This end plate closes a robot's wet mop carriage and must come off by hand to free the roller; take the roller's axis as zero, y rearward, z up, and depth inward from the housing's end face, in mm. It carries a fixed 5 mm pin for the roller's bearing, which starts at depth 4, a 7 × 3 mm bearing for a second roller at y 18.3, z 23.4, and a swinging guard with an 11.2 mm bore at depth 0.4 to 3. The housing offers 3.1 mm holes at y −28.4, z 15.5 and y −25, z 28, and a roof from z 32.5 to 35 with a 0.8 mm barb at y −14.2 to −9.8, depth 7.4 to 11. Tunnel walls stand at y −34 and 48, the roller drags with up to 17 N, every millimetre of plate leaves floor unmopped, and 200,000 a year are needed.

The plate leads along the wall, so it is only 2.5 mm thick. Acetal suits it: it springs, stands water and lets the guard turn on it.

An 11 mm boss, 3 mm high, is the guard's journal. It also holds the roller's pin in a 4.91 mm press-fit bore, 5 mm deep. A second boss takes the small bearing.

For location, two 3 mm pegs enter the housing, and two fingers above and a tongue below grip its roof, so the 17 N drag does not reach the catch. The catch is a loop 1.85 mm thick with a 5 × 5 mm window that drops over the barb. It must rise 0.64 mm at 11 mm from the plate, where its draft has already raised its underside by 0.11 mm, a strain of 1.5 × 1.85 × 0.64 / 11² = 1.5%, which acetal takes again and again. A side core forms the window; all else draws along the roller's axis.

CAD program (CadQuery, mm):

```python
"""Mop idle end. The roller's axis lies at y = 78, z = 23, and the housing's end face at x = -137, from which depth runs toward +x."""

import math
import cadquery as cq

DRAFT, DEEP = 1.0, 0.6  # degrees: usual, and on deep walls and holes
SNUG = 0.09
LEAD_IN = 0.4
MOP_Y = 78
MOP_Z = 23
MOP_D = 46
MOP_ENDS = (-137, 130)
MOP_FRONT = 45
MOP_ROOF = 58
MOP_END_PEGS = [(49.6, 38.5), (53, 51)]
MOP_CATCH = (-131, -126, 63.5, 68.5)
FLUFF_ANGLE = 52
FLUFF_D = 15


def polar(r, angle, centre=(0, 0)):
    return centre[0] + r * math.cos(math.radians(angle)), centre[1] + r * math.sin(math.radians(angle))


def lean(depth, draft=DEEP):
    return depth * math.tan(math.radians(draft))


MOP_AXIS = (MOP_Y, MOP_Z)
FLUFF_AXIS = polar((MOP_D + FLUFF_D) / 2 - 0.8, FLUFF_ANGLE, MOP_AXIS)


def section(x):
    return cq.Workplane("YZ", origin=(x, 0, 0))


def bar(y0, y1, z0, z1, length):
    """A drafted bar that stands on the end face."""
    return section(face).center((y0 + y1) / 2, (z0 + z1) / 2).rect(y1 - y0, z1 - z0).extrude(length, taper=DEEP)


def cone(centre, d, start, end, draft=DEEP):
    """The diameter is that at start, and draws in by the draft toward end."""
    length = abs(end - start)
    return cq.Workplane(
        obj=cq.Solid.makeCone(
            d / 2, d / 2 - lean(length, draft), length, cq.Vector(start, *centre), cq.Vector(end - start, 0, 0)
        )
    )


def lead_in(centre, d, mouth):
    """A chamfer at the mouth of a bore that runs toward -x from it."""
    return cone(centre, d + 2 * LEAD_IN, mouth, mouth - LEAD_IN - 0.1, 45)


def mop_end_outline(back):
    corners = [(MOP_FRONT, 14), (62, 7), (94, 7), (back, 28), (back, 51), (92, 61), (MOP_FRONT, 61)]
    return cq.Sketch().polygon(corners + corners[:1]).vertices().fillet(3).reset()


face = MOP_ENDS[0]
part = (
    section(face).placeSketch(mop_end_outline(105)).extrude(-2.5, taper=DRAFT)
    .union(section(face).moveTo(*MOP_AXIS).circle(11 / 2).extrude(3))
    .union(section(face + 3).moveTo(*MOP_AXIS).circle(6.8 / 2).extrude(1))
    .cut(section(face + 4).moveTo(*MOP_AXIS).circle((5 - SNUG) / 2).extrude(-5))
    .union(section(face).moveTo(*FLUFF_AXIS).circle(10.2 / 2).extrude(3))
    .cut(section(face + 3).moveTo(*FLUFF_AXIS).circle((7 - SNUG) / 2).extrude(-3))  # seat of the 683 bearing
    .cut(cone(FLUFF_AXIS, 5.6, face, face - 1))
    .cut(lead_in(MOP_AXIS, 4.7, face + 4))
    .cut(lead_in(FLUFF_AXIS, 7 - SNUG, face + 3))
)

# Two pegs locate it, two fingers and a tongue take the roof between them, and the loop snaps over the barb
for peg in MOP_END_PEGS:
    part = part.union(cone(peg, 3, face, face + 3.5)).union(cone(peg, 2.92, face + 3.5, face + 4.2, 30))
for y in (49, 78):
    part = part.union(bar(y, y + 7, MOP_ROOF + 0.05, MOP_ROOF + 2.8, 15))
part = part.union(bar(MOP_CATCH[2] - 3.5, MOP_CATCH[3] + 3.5, MOP_ROOF + 0.05, MOP_ROOF + 1.9, 15))
part = part.union(bar(62, 76, MOP_ROOF - 4.6, MOP_ROOF - 2.55, 6))
x0, x1, y0, y1 = MOP_CATCH
part = part.cut(cq.Workplane(origin=(x0, y0, MOP_ROOF)).box(x1 - x0, y1 - y0, 2, centered=False))

result = part
```
